Rain must be kept out of the top of a wall-hung steel terminal box by this hood, which rests on ledges 20 mm wide along the box's sides. With z up from the ledges and y forward from the back, the box is 466 mm wide and 286 mm deep, and its cover is 470 mm wide, with its face at y 287.5 and its top edge at z -3.5; the hood holds that edge, yet lets the cover tilt 2 degrees about it and drop out. Wall brackets turn flat against the back up to z -17.5, neighbouring boxes hang at a pitch of 475 mm, and 3,000 hoods are needed a year.

The hood has to lap the box on all four sides without touching the next one. I make it 474 mm wide, which leaves 1 mm between neighbours and 0.5 mm beside the cover. It is 1.5 mm galvanised DX51D like a plain lid: corners notched on a turret punch, four skirts bent on the brake, spot-welded to the ledges and powder-coated.

The front skirt is 32 mm deep overall and covers the top 27 mm of the cover. It stands 1.5 mm before the cover's face; tilting by 2 degrees uses 0.9 mm of that. The other skirts are 18 mm, so the back one ends 16.5 mm below the ledges, above the turning brackets. The side skirts run over the ends of the front and back ones, with a 0.3 mm slit, so the corners are lapped below the bends. At the bends each corner is open, 3 mm square; this opening starts 1 mm outside the box's side walls and, at the front, level with the cover's face, so rain that falls through it runs down outside.

CAD program (FreeCAD, mm):

```python
"""Hood. Origin: middle of the top. The side skirts lap the corners."""

import math

import FreeCAD as App
import Part
from FreeCAD import Vector

WIDTH = 474
DEPTH = 292
SHEET, BEND_R = 1.5, 1.5  # 16 gauge for the whole enclosure, and its inside bend radius
SKIRT = 18
FRONT_SKIRT = 32  # it holds the cover's top edge
CORNER_GAP = 0.3  # slit between the side skirts and the ends of the others; the relief at the bends is `edge` square

edge = SHEET + BEND_R


def channel(width, leg, length):
    """U along y by its outside sizes: the web lies under the XY plane, the legs hang down."""
    x = width / 2

    def point(px, pz):
        return Vector(px, -length / 2, pz)

    def bend(side, radius):
        cx = side * (x - edge)
        d = radius * math.sqrt(0.5)
        return Part.Arc(
            point(cx + side * radius, -edge),
            point(cx + side * d, -edge + d),
            point(cx, -edge + radius),
        ).toShape()

    def leg_outline(side):
        outer, inner = side * x, side * (x - SHEET)
        return Part.makePolygon(
            [point(outer, -edge), point(outer, -leg), point(inner, -leg), point(inner, -edge)]
        )

    section = Part.Wire(
        [
            bend(-1, edge),
            Part.makeLine(point(-x + edge, 0), point(x - edge, 0)),
            bend(1, edge),
            leg_outline(1),
            bend(1, BEND_R),
            Part.makeLine(point(x - edge, -SHEET), point(-x + edge, -SHEET)),
            bend(-1, BEND_R),
            leg_outline(-1),
        ]
    )
    return Part.Face(section).extrude(Vector(0, length, 0))


hood = channel(WIDTH, SKIRT, DEPTH - 2 * edge)
parts = [channel(DEPTH, SKIRT, WIDTH - 2 * edge).rotated(Vector(0, 0, 0), Vector(0, 0, 1), 90)]

# side skirts
for x in (-WIDTH / 2, WIDTH / 2 - SHEET):
    parts.append(Part.makeBox(SHEET, DEPTH, SKIRT - edge, Vector(x, -DEPTH / 2, -SKIRT)))

skirt_width = WIDTH - 2 * (SHEET + CORNER_GAP)
for y, skirt in ((-DEPTH / 2, SKIRT), (DEPTH / 2 - SHEET, FRONT_SKIRT)):
    parts.append(Part.makeBox(skirt_width, SHEET, skirt - edge, Vector(-skirt_width / 2, y, -skirt)))

result = hood.multiFuse(parts).removeSplitter()
Part.show(result)
```
